A hydraulic oil tank of 2 mm steel sheet needs a threaded connection at its suction outlet and another at its return inlet. The same piece should serve both.

The tank's flat rear wall has a 23 mm hole at each place. Taking the hole's centre as datum, the nearest edge of the wall is 40 mm away, and outside there is 90 mm of free depth. The hose fitting screws in from outside. It has an M22 × 1.5 stud to ISO 9974, up to 14 mm long, and seals on a flat face round the thread.

The tank is vented at 0.35 bar, so pressure is slight, but hoses get tugged and fittings are tightened with a long spanner. The joint to the tank must be oil-tight for life. We need 240 a year.

Two millimetres of sheet hold little more than one turn of a 1.5 mm thread, so the port has to bring its own metal. I make it a plain ring of S235, which welds tightly to the tank's steel.

It is 14 mm long, which gives the stud nine turns. The stud can't bottom, since the 23 mm hole behind is open. The outside is 35 mm: that leaves 6.5 mm of wall round the thread, a flat face for the fitting's seal, and an edge for a continuous weld well clear of the wall's edge. Oil creeps under the ring as far as the weld, but at 0.35 bar it pushes on that 35 mm circle with only some 34 N, so the spanner is the real load.

It is turned in two chuckings and tapped. Both outer edges are chamfered 0.5 mm. The thread and sealing face are masked when the tank is powder coated.

The model, in CadQuery:

```python
"""Tank port."""

import cadquery as cq

PORT_D = 22
PORT_L = 14

result = (
    cq.Workplane("XY")
    .circle(35 / 2)
    .extrude(PORT_L)
    .faces("<Z or >Z")
    .edges()
    .chamfer(0.5)
    .cut(cq.Workplane("XY").circle(PORT_D / 2).extrude(PORT_L))
)
```
